We need a fixed stop on each rack upright, for a plate-loaded fly arm to come to rest on. The upright is 50 mm square with 1.5 mm walls. Take the arm's pivot axis as the datum: it stands square to the upright's front face, and the stop's centre lies 182 mm below it. The arm is a coated 35 mm square tube that swings in a plane parallel to that face, filling the space from 29.5 to 64.5 mm in front of it.

At rest with 30 kg of plates the arm presses on the stop with up to 440 N. Users will drop it, so allow five times that. A bought rubber cap, 3 mm thick at its end and side, goes over the stop. Indoor use, some sweat. Two per station, 20,000 a year.

The stop is a stub that sticks out of a thin-walled tube and is hit sideways. Welded to the front wall alone, it would work on 1.5 mm of steel. I therefore run it through both walls of the upright, so that the 50 mm between them takes the moment.

It is a 97 mm length of round S355 tube, 22 x 2.5 mm, sawn square and powder coated after welding. 50 mm lies in the upright and 47 mm stands out. With the cap's 3 mm end it reaches 50 mm, and so covers 20 mm of the arm's width.

The contact is centred about 40 mm from the face. A dropped arm at 2,200 N gives 88 N m there, which on 673 mm³ is 131 MPa against a yield of 355. Round tube suits a stock rubber cap, and the arm can meet it at any angle.

The model, in FreeCAD:

```python
"""Arm stop."""

import FreeCAD as App
import Part
from FreeCAD import Vector

BIG = 50
ARM_STOP_L = 50
ARM_STOP_D = 22
CAP_T = 3
WALL = 2.5

length = BIG + ARM_STOP_L - CAP_T

outer = Part.makeCylinder(ARM_STOP_D / 2, length)
bore = Part.makeCylinder(ARM_STOP_D / 2 - WALL, length)
result = outer.cut(bore)

Part.show(result)
```
